A floor-standing scale has a folded steel base, open below, that narrows toward the rear. This part carries the single rubber foot behind the column.

Datum: the foot's centre, at the level of the walls' lower edges.
- Foot: bought, 19 mm across, with a push-in stem for an 8 mm hole in 3 mm plate. Its shoulder must sit level with the walls' lower edges.
- Rear wall: its inner face is 7 mm behind the datum.
- Side walls: inner faces 59.5 mm to each side at the datum, closing toward the rear at 33 degrees to the centreline.
- An upright 6 mm plate that holds the column crosses the base from 0.7 to 6.7 mm ahead of the datum. Its lower edge is 3 mm above the walls' edges and needs support; a gap in it, 7 mm to each side of the datum, leaves room for the foot's stem.
- Load: about 750 N, when a person of 1,780 N stands in the middle of the mat and an uneven floor leaves the scale on its two front feet and this one. The front feet are 505 mm ahead of the datum and the middle of the mat 321.5 mm, so this foot takes 1,780 × 183.5 / 505 = 647 N, and some 100 N of the scale's own weight. When the empty scale is tipped back on to this foot, it takes up to 170 N.
- Dry rooms, damp floors at times.
- 4,000 a year.

The foot fixes the thickness at 3 mm and the hole at 8 mm. What is left to choose is how far the plate reaches. A small tab on the rear wall would hold the foot, but a strip from one slanted wall to the other ties all three walls together at their open lower edge, so I take the full width: 128 mm in front and 110 mm at the rear.

It is 14 mm deep, with the hole in the middle and 3 mm of steel before and behind it. The front edge then lies 7 mm ahead of the foot, just past the column plate's front face at 6.7 mm, so that plate stands wholly on this one. Of the 6 mm of steel beside the hole, the 3 mm in front spans the column plate's 14 mm gap, and the 3 mm behind spans the 20 mm that the rear wall's bead leaves free at the foot. The foot's shoulder, a ring from 8 to 19 mm across, spreads the 750 N, so half of it acts about 4.5 mm to each side of the centre. Taken as a plain beam over the longer span, the steel sees 375 × (10 − 4.5) / 9 = 229 MPa, under the 355 MPa at which S355 yields.

The part is laser cut from S355 sheet, flat, with no bends. It is welded in and powder coated with the base. The seam along the rear wall can only be welded from below, and the foot's shoulder reaches 2.5 mm past it, so the bead stops 10 mm to each side of the foot's centre and the shoulder sits flat.

The part in FreeCAD (millimetres):

```python
"""Rear foot plate.

y runs to the rear from the base's front face, so the foot's centre lies at y = 519.
z = 0 is the middle of the plate's thickness, 1.5 above the walls' lower edges.
"""

from math import atan, cos, tan

import FreeCAD as App
import Part
from FreeCAD import Vector

BASE_W, BASE_SIDE, BASE_L, BASE_REAR_W = 284, 396, 528, 112
BASE_T = 2
FOOT_STEM = 8
REAR_FOOT_Y = 519
TAPER = atan((BASE_W - BASE_REAR_W) / 2 / (BASE_L - BASE_SIDE))
FOOT_PLATE_T = 3


def slanted_wall(y):
    """The x of the inner face of the base's slanted wall."""
    return BASE_W / 2 - (y - BASE_SIDE) * tan(TAPER) - BASE_T / cos(TAPER)


rear = BASE_L - BASE_T
front = 2 * REAR_FOOT_Y - rear
bottom = -FOOT_PLATE_T / 2

outline = Part.makePolygon(
    [
        Vector(slanted_wall(front), front, bottom),
        Vector(slanted_wall(rear), rear, bottom),
        Vector(-slanted_wall(rear), rear, bottom),
        Vector(-slanted_wall(front), front, bottom),
        Vector(slanted_wall(front), front, bottom),
    ]
)
plate = Part.Face(outline).extrude(Vector(0, 0, FOOT_PLATE_T))
stem_hole = Part.makeCylinder(
    FOOT_STEM / 2, FOOT_PLATE_T + 2, Vector(0, REAR_FOOT_Y, bottom - 1)
)

result = plate.cut(stem_hole)
Part.show(result)
```
